Design the front half of the rotating output of a robot reducer. Depths run back from its output face; 10,000 a year.

- Robot link: 38 mm spigot 2 mm high, 5 mm pin at (23.3, 0), M10 screws at (±32, 0) and (±30.5, ±21.5). No grease may pass the screws.
- Main bearing: 90 mm bore, depth 12 to 25. A seal runs on 103 mm at depth 4.5 to 9.5.
- Two crank axes at (0, ±27.5). Each has a bearing cup of 26 mm, outer face at depth 12, pushing forward with about 2.5 kN, and a 38.5 mm gear at depth 3.5 to 8.
- A central 21.5 mm shaft passes through and drives both gears.
- Reach the rear half at depth 41.3 through two discs orbiting by 0.9 mm. Their windows span radii 18.5 to 43.5, outside circles of 21.5 mm radius round the crank axes, with 5.5 mm corner radii.
- The rear half must come off and return exactly.
- Emergency stop: 833 N m of torque, 1,764 N m of tilt.

Two posts must pass through the moving discs and carry half the torque forward from the rear half. I forge them in one with the head, which saves a joint at their root. C45 is strong enough unhardened, and taps and grinds well.

The posts fill radii 20 to 42 and stay 23 mm from the crank axes. That leaves 1.5 mm to the windows, or 0.6 mm at the closest point of the orbit.

Gear pockets of 44.5 mm, 8.5 deep, open into the centre so that the shaft's teeth reach the gears. They leave 1.75 mm of wall under the seal track. A circlip groove in each 26 mm bore holds the cup, with 2.3 mm of steel in front.

The M10 threads are 16 mm deep and blind. Each post end has two M8 threads and a taper pin hole. The pin holes sit at 35 and -34 mm, so the rear half pins on only one way. Seat and crank bores are finish-ground with it in place. Two notches in the bearing's shoulder admit a puller.

The model, in CadQuery:

```python
"""Output carrier."""

import math
import cadquery as cq

EDGE = 0.5  # chamfer on turned edges and lead-ins
SMALL_EDGE = 0.3
HAIR_EDGE = 0.1
DRILL_POINT = 118
RUN_OUT = 3.5  # tap drill beyond the full thread
TAP_DRILL = {4: 3.3, 5: 4.2, 6: 5.0, 8: 6.8, 10: 8.5}
DISC_W = 8
DISC_PLAY = 0.1  # beside and between the discs
CAGE_RIM = 0.5
CRANK_RADIUS = 27.5
MAIN_BORE = 90
MAIN_W = 13
TAPER_D = 26
TAPER_W = 11.5
BORE_CLIP_T, BORE_GROOVE_D, BORE_GROOVE_W = 1.2, 27.2, 1.3  # DIN 472, 26
SCREW_D = 8
DOWEL_D = 8
DOWEL_TAPER = 1 / 50
DOWEL_REACH, DOWEL_HOLE_L, DOWEL_PRESS = 11, 13, 0.015  # in the posts
MAIN_PRESS = 0.02
HEAD_D = 103
HEAD_T = 12
NOTCH_RADIUS, NOTCH_D, NOTCH_DEPTH = 52, 12, 2  # two in each half's shoulder, for a puller's claws behind the main bearing
POCKET_D, POCKET_DEPTH = 44.5, 8.5
SPIGOT_D, SPIGOT_DEPTH, RECESS_D = 38, 2.2, 35
BORE_D, BORE_END = 23.5, 16
RELIEF_D = 25
OUTPUT_THREAD = 10  # M10 for the robot's link; blind, so that no grease passes
OUTPUT_THREAD_L = 16
OUTPUT_HOLES = [(side * x, y) for side in (1, -1) for x, y in ((30.5, 21.5), (32, 0), (30.5, -21.5))]
LOCATOR_AT, LOCATOR_D = (23.3, 0), 5
LOCATOR_L = 8
PAIR_MARK_AT, PAIR_MARK_D = (46.8, 0), 1.4
POST_OUTER, POST_INNER, POST_FLANK, POST_CORNER = 42, 20, 23, 4  # radii; the discs keep a web of 8 between window and crank bore
SCREWS = [(x, y) for x in (31, -31) for y in (12.5, -12.5)]
DOWELS = [(35, 0), (-34, 0)]  # uneven, so that the rear plate pins on only as it was ground
SCREW_THREAD_L = 12
CRANKS = [(0, CRANK_RADIUS), (0, -CRANK_RADIUS)]
WASHER_T = 1
LAND_DEPTH = HEAD_T + MAIN_W
LAND_W = 2 * DISC_W + 3 * DISC_PLAY
LAND_END = LAND_DEPTH + LAND_W
MIDDLE = LAND_DEPTH + LAND_W / 2
ECCENTRIC_W = LAND_W / 2 + CAGE_RIM
CUP_REACH = ECCENTRIC_W + WASHER_T + TAPER_W  # from the middle to the back of each cup
FRONT_CLIP = MIDDLE - CUP_REACH - BORE_CLIP_T
FRONT_GROOVE = FRONT_CLIP  # the cups press both circlips outward, against the far flanks of their grooves
SEAT_D = MAIN_BORE + MAIN_PRESS


def chamfered(corners):
    """The (radius, z) points of a closed outline of (diameter, depth[, chamfer]) corners."""
    spots = [cq.Vector(corner[0] / 2, -corner[1], 0) for corner in corners]
    points = []
    for k, corner in enumerate(corners):
        if len(corner) == 2:
            points.append(spots[k])
        else:
            points += [spots[k] + (other - spots[k]).normalized() * corner[2] for other in (spots[k - 1], spots[(k + 1) % len(spots)])]
    return [(point.x, point.y) for point in points]


def turned(corners):
    """The outline of these corners, revolved about the z axis."""
    return cq.Workplane("XZ").polyline(chamfered(corners)).close().revolve(360, (0, 0, 0), (0, 1, 0))


def blind_hole(d, depth, mouth=SMALL_EDGE, thread=0):
    """A drilled hole with its point and a chamfered mouth; a thread runs down to RUN_OUT short of its depth."""
    point = d / 2 / math.tan(math.radians(DRILL_POINT / 2))
    wall = [(thread, depth - RUN_OUT), (d, depth - RUN_OUT)] if thread else []
    return turned([(0, 0), ((thread or d) + 2 * mouth, 0), (thread or d, mouth), *wall, (d, depth), (0, depth + point)])


def through_hole(d, length, mouth=SMALL_EDGE):
    """A hole that is chamfered at both ends."""
    return turned([(0, 0), (d + 2 * mouth, 0), (d, mouth), (d, length - mouth), (d + 2 * mouth, length), (0, length)])


def dowel_bore(depth):
    """The diameter of a taper pin's hole at this depth from the output face; the taper runs on through both halves."""
    return DOWEL_D - DOWEL_PRESS + (depth - LAND_END + DOWEL_REACH) * DOWEL_TAPER


def taper_hole(start, end):
    """A taper pin's blind hole from one depth to another, with its mouth on z = 0."""
    first, last, length = dowel_bore(start), dowel_bore(end), abs(end - start)
    point = last / 2 / math.tan(math.radians(DRILL_POINT / 2))
    return turned([(0, 0), (first + 2 * SMALL_EDGE, 0), (first, SMALL_EDGE), (last, length), (0, length + point)])


def spot(d):
    """A spot-drilled mark of 90 degrees."""
    return turned([(0, 0), (d, 0), (0, d / 2)])


def posts():
    """The carrier's two posts."""
    land = cq.Workplane("XY", origin=(0, 0, -LAND_DEPTH))
    flanks = land.pushPoints(CRANKS).circle(POST_FLANK).extrude(-LAND_W)
    return (
        land.circle(POST_OUTER)
        .circle(POST_INNER)
        .extrude(-LAND_W)
        .cut(flanks)
        .edges("|Z")
        .filter(lambda e: abs(e.Center().y) > 1)
        .fillet(POST_CORNER)
    )


def placed(tool, points, plane):
    """Copies of a tool at these points of a plane."""
    return cq.Workplane(plane).pushPoints(points).eachpoint(lambda loc: tool.val().moved(loc), True)


CARRIER_OUTLINE = [
    (SPIGOT_D, 0, SMALL_EDGE),
    (HEAD_D, 0, EDGE),
    (HEAD_D, HEAD_T, SMALL_EDGE),
    (SEAT_D, HEAD_T),
    (SEAT_D, LAND_DEPTH, EDGE),
    (RELIEF_D, LAND_DEPTH),
    (RELIEF_D, BORE_END),
    (BORE_D, BORE_END),
    (BORE_D, POCKET_DEPTH),
    (RECESS_D, POCKET_DEPTH),
    (RECESS_D, SPIGOT_DEPTH),
    (SPIGOT_D, SPIGOT_DEPTH),
]


def ring(outer, inner, length, at=0.0):
    """A plain ring whose front lies at the depth given."""
    return cq.Workplane("XY", origin=(0, 0, -at)).circle(outer / 2).circle(inner / 2).extrude(-length)


pocket = turned([(0, 0), (POCKET_D + 2 * SMALL_EDGE, 0), (POCKET_D, SMALL_EDGE), (POCKET_D, POCKET_DEPTH), (0, POCKET_DEPTH)])
crank_bore = through_hole(TAPER_D, LAND_DEPTH)
clip_groove = ring(BORE_GROOVE_D, TAPER_D - 1, BORE_GROOVE_W, FRONT_GROOVE)
notches = (
    cq.Workplane("XY", origin=(0, 0, NOTCH_DEPTH - HEAD_T))
    .pushPoints([(NOTCH_RADIUS, 0), (-NOTCH_RADIUS, 0)])
    .circle(NOTCH_D / 2)
    .extrude(-NOTCH_DEPTH)
)
output_hole = blind_hole(TAP_DRILL[OUTPUT_THREAD], OUTPUT_THREAD_L + RUN_OUT, EDGE, OUTPUT_THREAD)
screw_hole = blind_hole(TAP_DRILL[SCREW_D], SCREW_THREAD_L + RUN_OUT, thread=SCREW_D)
dowel_hole = taper_hole(LAND_END, LAND_END - DOWEL_HOLE_L)
locator_hole, mark = blind_hole(LOCATOR_D, LOCATOR_L, HAIR_EDGE), spot(PAIR_MARK_D)

front = cq.Plane(origin=(0, 0, 0), xDir=(1, 0, 0), normal=(0, 0, 1))
rear = cq.Plane(origin=(0, 0, -LAND_END), xDir=(1, 0, 0), normal=(0, 0, -1))

result = (
    turned(CARRIER_OUTLINE)
    .union(posts())
    .cut(placed(pocket, CRANKS, front))
    .cut(placed(crank_bore, CRANKS, front))
    .cut(placed(clip_groove, CRANKS, front))
    .cut(notches)
    .cut(placed(output_hole, OUTPUT_HOLES, front))
    .cut(placed(locator_hole, [LOCATOR_AT], front))
    .cut(placed(mark, [PAIR_MARK_AT], front))
    .cut(placed(screw_hole, SCREWS, rear))
    .cut(placed(dowel_hole, DOWELS, rear))
)
```
